- Removable top of a splash-proof rover body; customers stand up to 3.3 kg of gear (32 N) on it.
- Datum: body centre, x across, y to the rear.
- It closes on a flat foam gasket over two side walls (14 mm wide, outer faces x = ±99) and two end flanges (inner edges y = ±100). The end walls slope away beyond y = ±120.
- M2.5 threads wait below at x = ±90, y = 0, ±78, ±111, and at x = 0, y = ±111. Steel rings 6 mm across and 1 mm high stop the squeeze at each.
- A closed cable grommet for a 19 mm hole snaps in at x = 0, y = 42.
- When the rover lies on its back, the ground is 22 mm from this part's underside.
- Needed: 200 a year.

A flat sheet is enough, because the stop rings carry the screws' clamping and the payload is small. I take 1.5 mm 5052-H32, laser cut and powder coated, 198 × 240 mm with 5 mm corners. That covers the walls to their outer faces and stops where the ends slope away.

The strength check is a 50 mm wide strip across the 170 mm opening, with the grommet hole taken out of it: 32 N × 170 / 4 = 1,360 N mm, over 31 × 1.5² / 6 = 11.6 mm³, gives 117 MPa. This alloy yields at about 160 MPa, so the load can stand over the hole, though not through a hard drop.

The 12 screw holes are 3.2 mm for M2.5, which lets the lid settle over threads that lie in different pieces. They sit 9 mm from the edges. The plain sheet leaves 20.5 mm to the ground when inverted, before the screw heads and the grommet.

CAD program (CadQuery, mm):

```python
"""Lid."""

import cadquery as cq

BODY_W = 198
BODY_L = 256
BEVEL = 8
PANEL_T, PANEL_R = 1.5, 5  # thickness and corner radius
PANEL_L = BODY_L - 2 * BEVEL
SCREW_X, END_SCREW_Y, SIDE_SCREW_Y = 90, 111, 78
SIDE_SCREWS = (-END_SCREW_Y, -SIDE_SCREW_Y, 0, SIDE_SCREW_Y, END_SCREW_Y)
PANEL_SCREWS = [(x, y) for x in (-SCREW_X, SCREW_X) for y in SIDE_SCREWS] + [(0, -END_SCREW_Y), (0, END_SCREW_Y)]
CLEAR = {2.5: 3.2, 3: 3.4, 4: 4.5, 5: 5.5}  # clearance holes; those for M2.5 take up the play of the end walls' bent flanges
GROMMET_Y = 42
GROMMET_HOLE = 19

lid = (
    cq.Workplane("XY")
    .rect(BODY_W, PANEL_L)
    .extrude(PANEL_T)
    .edges("|Z")
    .fillet(PANEL_R)
    .faces(">Z")
    .workplane(origin=(0, 0, 0))
    .pushPoints(PANEL_SCREWS)
    .hole(CLEAR[2.5])
    .pushPoints([(0, GROMMET_Y)])
    .hole(GROMMET_HOLE)
)

result = lid
```
